Design the frame of a one-hand grafting pruner; 50,000 a year. Datum: pivot centre, nose towards -x, anvil towards +y.

- In front, a lever turns on a 5.9 mm bolt. Its 6.5 mm drive pin passes through the frame, from (-31.5, -20.4) open to (-37.4, -3.3) shut, on a 37.5 mm radius. The frame stops the lever both ways. Shut, the lever's upper edge runs from (-76.6, -0.9) to (-5.7, 7.4).
- The lever's tip trims twigs against the frame's nose.
- Behind, a blade travels along x = -33.5, its edge from y = 10.3 to 27.4, through stems up to 11 mm that enter from the nose side. The anvil, 20 mm across, sits on a 6.45 mm post at (-33.5, 36).
- M3 screws: cover at x = -52.5 and -14.5, y = -22.75 and 6.25; handle at (15.7, -10.8) and (27.6, -17.3).

Worst load: 720 N on the anvil towards +y, 9.6 mm behind the frame. Wet outdoor use.

The 720 N tries to open the throat, so the hook decides the material. Its spine is 9.2 x 3.5 mm. The load acts 14.6 mm beside it and 11.4 mm behind its middle plane, which adds up to about 670 MPa. C45 at 44 HRC yields near 1200 MPa and stays tough. But bare C45 rusts in wet use, so the hardened plate is blackened and oiled before assembly. Blackening adds only about a micron, so holes and threads keep their size, and its bath at about 140 °C leaves the temper alone. The oil does most of the guarding and washes out, so the plate must be oiled again after wet work.

At this volume the plate is stamped, then drilled, reamed and tapped soft, hardened, and tempered while clamped flat between dies that clear the bridge. It can't be ground flat, since the bridge stands 1.2 mm proud of the front and the wheel would take it off. A thickness of 3.5 mm gives M3 a full diameter of thread.

The throat's lower lip is at y = 14, so the resting edge lies 3.7 mm behind it. Its corners have a 7.7 mm radius to spare the spine.

The drive pin runs in a 7 mm curved slot whose lower end is the opening stop. Shut, the lever meets a bridge 1.2 mm high, pressed up from the plate with its side parallel to the lever's edge, so they touch along its length.

The nose is a jaw with ten gullets 1.1 mm deep, which keep a twig from sliding out. At 44 HRC it will dull sooner than a harder edge.

CAD program (CadQuery, mm):

```python
"""Frame plate: C45 at 44 HRC, blackened and oiled."""

from math import atan2, cos, degrees, hypot, pi, radians, sin, sqrt, tan
import cadquery as cq

HEAD_TILT, LEVER_TILT, FIXED_TILT = -7, 26, -10.5
STEEL = 3.5
SWING = 28
AXIS_X = -33.5  # the line along which the blade travels
BODY_HALF, BELLY_Y, BELLY_R, EAR_R, HUB_R, BLEND_R = 21.5, -11.7, 25, 4.2, 11, 1.5
NOSE_X, THROAT_X, THROAT_LOW, THROAT_TOP, THROAT_R = AXIS_X - BODY_HALF, -23.5, 14, 29.5, 7.7
SCREWS_HALF, SCREWS_LOW, SCREWS_HIGH = 19, -22.75, 6.25
COVER_SCREWS = [(AXIS_X + x, y) for x in (-SCREWS_HALF, SCREWS_HALF) for y in (SCREWS_LOW, SCREWS_HIGH)]
JAW_TIP, JAW_ROOT = (-75, -6.2), (-56.5, -10.5)
HOOK_BACK, HOOK_SHOULDER = -14.3, 35.5
HOOK = [(HOOK_BACK, HOOK_SHOULDER, 5), (AXIS_X, 52.5, 10), (-50, 37.5, 2), (-50, THROAT_TOP, 1.5)]
PLATE = [(-5, 2, 0), (HOOK_BACK, 13.8, 4), *HOOK, (THROAT_X, THROAT_TOP, THROAT_R), (THROAT_X, THROAT_LOW, THROAT_R),
         (NOSE_X, THROAT_LOW, 4), (NOSE_X, 0.2, 0), (JAW_TIP[0], -3.6, 1.2), (*JAW_TIP, 0.5), (*JAW_ROOT, 1), (NOSE_X, -11.5, 2),
         (NOSE_X, SCREWS_LOW - 1, 0), (AXIS_X + BODY_HALF, SCREWS_LOW - 1, 0), (AXIS_X + BODY_HALF, -11, 3), (-3, -8, 0)]
TEETH, TOOTH_FIRST, TOOTH_MODULE, TOOTH_FLANK, TOOTH_DEPTH = 10, 1.3, 0.6, 25, 1.1
TOOTH_PITCH, TOOTH_ROOT = pi * TOOTH_MODULE, 1.25 * TOOTH_MODULE
JAW_LAND, JAW_BEVEL, JAW_BEVEL_X = 0.6, 25, -57.5
BRIDGE_L, BRIDGE_W = 10, 5.6
BRIDGE_H = 1.2  # low, with straight ramps
SLOT_W, PIVOT_D, ANVIL_Y, ANVIL_HOLE = 7, 6, 36, 6.5
DRIVE_R = 37.5
EDGE_TIP = (-76.4, 5.8)
EDGE_HEEL = (-5, 7.9)
OPEN = LEVER_TILT - HEAD_TILT
SHUT = OPEN - SWING
BRIDGE_TILT = SHUT + degrees(atan2(EDGE_HEEL[1] - EDGE_TIP[1], EDGE_HEEL[0] - EDGE_TIP[0]))
TANG_TILT, TANG_ROOT, TANG_INNER, TANG_TAPER, SCREW_LINE = 25, 5, -2.8, 2.5, 2
FIXED = dict(tang=37, tang_outer=8.7, screws=(19, 32.5))
PIN_D = 6.5


def tilted(angle, up=1):
    """A plane through the pivot, its x axis turned by angle."""
    return cq.Plane((0, 0, 0), (cos(radians(angle)), sin(radians(angle)), 0), (0, 0, up))


PLATE_TANG = tilted(FIXED_TILT - HEAD_TILT - TANG_TILT, up=-1)


def outline(plane, corners):
    """A flat shape through corners (x, y, radius)."""
    shape = cq.Workplane(plane)
    for i, (x, y, radius) in enumerate(corners):
        corner = cq.Vector(x, y, 0)
        before = (cq.Vector(*corners[i - 1][:2], 0) - corner).normalized()
        after = (cq.Vector(*corners[(i + 1) % len(corners)][:2], 0) - corner).normalized()
        half = before.getAngle(after) / 2
        start = corner + before * (radius / tan(half))
        shape = shape.lineTo(start.x, start.y) if i else shape.moveTo(start.x, start.y)
        if radius:
            middle = corner + (before + after).normalized() * (radius / sin(half) - radius)
            end = corner + after * (radius / tan(half))
            shape = shape.threePointArc((middle.x, middle.y), (end.x, end.y))
    return shape.close()


def placed(plane, points):
    return [plane.toWorldCoords(p).toTuple()[:2] for p in points]


def along_line(a, b, x):
    return x, a[1] + (b[1] - a[1]) * (x - a[0]) / (b[0] - a[0])


JAW_EDGE = [along_line(JAW_TIP, JAW_ROOT, x) for x in (JAW_TIP[0] - 4, JAW_BEVEL_X)]
BRIDGE_AT = along_line(*placed(tilted(SHUT), [EDGE_TIP, EDGE_HEEL]), AXIS_X)


def bevel(start, end, land, angle):
    """What is ground off a cutting edge: the metal lies left of start-end and falls from land at angle."""
    dx, dy, slope = end[0] - start[0], end[1] - start[1], tan(radians(angle))
    return (
        cq.Workplane(cq.Plane((*start, -land), (-dy, dx, 0), (dx, dy, 0)))
        .polyline([(-1, slope), (STEEL / slope, -STEEL), (-1, -STEEL)])
        .close()
        .extrude(hypot(dx, dy))
    )


def tang(handle):
    """The corners of a handle's tang, the inner edge first."""
    end, outer = handle["tang"], handle["tang_outer"]
    tip = tan(radians(TANG_TAPER)) * (end - TANG_ROOT)
    return [(TANG_ROOT, TANG_INNER, 0), (end, TANG_INNER + tip, 3), (end, outer - tip, 3), (TANG_ROOT, outer, 0)]


def belly(radius):
    """The round lower end of the plate."""
    half = sqrt(radius**2 - (SCREWS_LOW - BELLY_Y) ** 2)
    return (
        cq.Workplane("XY")
        .moveTo(AXIS_X - half, SCREWS_LOW)
        .threePointArc((AXIS_X, BELLY_Y - radius), (AXIS_X + half, SCREWS_LOW))
        .close()
    )


def plate_blank():
    """The plate with its inside corners rounded."""
    blank = (
        outline("XY", PLATE).extrude(-STEEL)
        .union(belly(BELLY_R).extrude(-STEEL))
        .union(outline(PLATE_TANG, tang(FIXED)).extrude(STEEL))
        .union(cq.Workplane("XY").circle(HUB_R).extrude(-STEEL))
        .union(cq.Workplane("XY").pushPoints(COVER_SCREWS[:3]).circle(EAR_R).extrude(-STEEL))
    )
    edge = blank.faces(">Z").val().outerWire()
    edge = edge.offset2D(BLEND_R)[0].offset2D(-BLEND_R)[0]
    return cq.Workplane("XY").add(edge).toPending().extrude(-STEEL)


def drive_slot():
    """Its lower end meets the drive screw and is the opening stop."""
    slack = degrees((SLOT_W - PIN_D) / 2 / DRIVE_R)
    start = 180 + SHUT + slack / 2
    end = start + SWING - 1.5 * slack
    (o1, o2, o3), (i1, i2, i3) = [
        [(r * cos(radians(a)), r * sin(radians(a))) for a in (start, (start + end) / 2, end)]
        for r in (DRIVE_R + SLOT_W / 2, DRIVE_R - SLOT_W / 2)
    ]
    return (
        cq.Workplane("XY")
        .moveTo(*o1)
        .threePointArc(o2, o3)
        .tangentArcPoint(i3, relative=False)
        .threePointArc(i2, i1)
        .tangentArcPoint(o1, relative=False)
        .close()
    )


def make_frame_plate():
    plate = (
        plate_blank()
        .cut(drive_slot().extrude(STEEL, both=True))
        .pushPoints([(0, 0)]).hole(PIVOT_D)
        .pushPoints([(AXIS_X, ANVIL_Y)]).hole(ANVIL_HOLE)
        .pushPoints(COVER_SCREWS + placed(PLATE_TANG, [(s, SCREW_LINE) for s in FIXED["screws"]]))
        .hole(3)  # tapped M3
    )
    # The jaw's teeth are cut by a rack cutter
    mouth = TOOTH_PITCH / 2 + 2 * TOOTH_MODULE * tan(radians(TOOTH_FLANK))
    height = TOOTH_ROOT + TOOTH_MODULE
    teeth = (
        cq.Sketch()
        .push([(TOOTH_FIRST + k * TOOTH_PITCH, TOOTH_DEPTH - height / 2) for k in range(TEETH)])
        .trapezoid(mouth, height, 90 - TOOTH_FLANK)
    )
    jaw = cq.Plane((*JAW_TIP, 0), (JAW_ROOT[0] - JAW_TIP[0], JAW_ROOT[1] - JAW_TIP[1], 0), (0, 0, 1))
    plate = plate.cut(cq.Workplane(jaw).placeSketch(teeth).extrude(STEEL, both=True))
    # The bridge is pressed up from the plate and is the closing stop; its side lies parallel to the shut lever and meets it all along
    top = BRIDGE_L / 2 - BRIDGE_H
    bridge = (
        outline("XZ", [(-BRIDGE_L / 2, 0, 0), (BRIDGE_L / 2, 0, 0), (top, BRIDGE_H, STEEL / 2), (-top, BRIDGE_H, STEEL / 2)])
        .extrude(BRIDGE_W / 2, both=True)
        .translate((0, BRIDGE_W / 2, 0))
        .rotate((0, 0, 0), (0, 0, 1), BRIDGE_TILT)
        .translate((*BRIDGE_AT, 0))
    )
    plate = plate.union(bridge).cut(bridge.translate((0, 0, -STEEL)))
    return plate.cut(bevel(*JAW_EDGE, JAW_LAND, JAW_BEVEL))


result = make_frame_plate()
```
